Design the small gear that sits on a quadcopter's motor shaft and drives the rotor's crown gear. The two axes cross at a right angle; distances along the motor shaft are from the rotor's axis.

- Crown gear: acetal, 52 teeth, module 0.3, teeth between radii 7.6 and 8.7 mm. With the rotor at rest, tooth tips lie 1.15 mm from the motor's axis and the roots 1.80 mm; in flight, thrust lifts the gear 0.1 mm further away.
- Reduction 5.8 to 1.
- Motor shaft: 1.0 mm, knurled. The motor's bearing nose ends at 9.1 mm and the shaft at 3.6 mm.
- Rotor torque up to 14 mN m at 7,000 rpm.
- Runs without grease, in dust.
- 400,000 a year.

A reduction of 5.8 from 52 teeth means 9 teeth. So few would be badly undercut at standard proportions, so the profile is shifted by 0.35 of the module, which thickens the tooth's foot.

The tip radius is 1.72 mm and the root 1.05. At rest that leaves 0.08 mm to the crown's roots and 0.10 to its tips; in flight, 0.18 and 0.20.

Load is modest: 14 mN m over a mean radius of 8.15 mm puts 1.7 N on the teeth. Speed is the harder part, at about 40,000 rpm and dry. I mould the gear in PA6, a different plastic from the acetal it runs on. Wear is to be tested.

The mesh is only 1.1 mm wide, but the gear is 3.0 mm long, for grip on the shaft. It sits from 8.9 to 5.9 mm, clear of the motor's nose. The bore is 0.97 mm, a press fit on the knurl, with 0.56 mm of plastic left under the teeth. The gate is on the end face, clear of the bore.

The model, in CadQuery:

```python
"""Pinion. z = 0 is its end at the motor, 8.9 mm from the rotor's axis; z runs along the motor shaft toward that axis."""

import math
import cadquery as cq

MOTOR_SHAFT = 1.0
MODULE = 0.3
PINION_TEETH = 9
PINION_SHIFT = 0.35
PINION_TIP = 1.72
PINION_ROOT = 1.05
PINION_L = 3.0
PINION_GRIP = 0.03


def polar(r, degrees):
    return r * math.cos(math.radians(degrees)), r * math.sin(math.radians(degrees))


def involute(angle):
    return math.tan(angle) - angle


def tooth_half_angle(module, teeth, shift, r):
    """Half the angle that a 20 degree involute tooth covers at radius r."""
    pitch, pressure = module * teeth / 2, math.radians(20)
    thick = module * (math.pi / 2 + 2 * shift * math.tan(pressure))
    return thick / (2 * pitch) + involute(pressure) - involute(math.acos(min(pitch * math.cos(pressure) / r, 1)))


def gear_outline(module, teeth, root, tip, shift=0, first=0):
    """The outline of a spur gear with one tooth at the angle first."""
    start = max(module * teeth / 2 * math.cos(math.radians(20)), root + 0.05)
    radii = (root, start, (start + tip) / 2, tip)
    halves = [math.degrees(tooth_half_angle(module, teeth, shift, r)) for r in radii]
    outline = cq.Workplane("XY")
    for k in range(teeth):
        middle = first + 360 * k / teeth
        up, down = ([polar(r, middle + side * half) for r, half in zip(radii, halves)] for side in (-1, 1))
        outline = outline.lineTo(*up[0]) if k else outline.moveTo(*up[0])
        outline = (
            outline.lineTo(*up[1])
            .threePointArc(up[2], up[3])
            .lineTo(*down[3])
            .threePointArc(down[2], down[1])
            .lineTo(*down[0])
        )
    return outline.close()


pinion = (
    gear_outline(MODULE, PINION_TEETH, PINION_ROOT, PINION_TIP, PINION_SHIFT, 90)
    .extrude(PINION_L)
    .faces(">Z")
    .workplane(origin=(0, 0, PINION_L))
    .hole(MOTOR_SHAFT - PINION_GRIP)
)

result = pinion
```
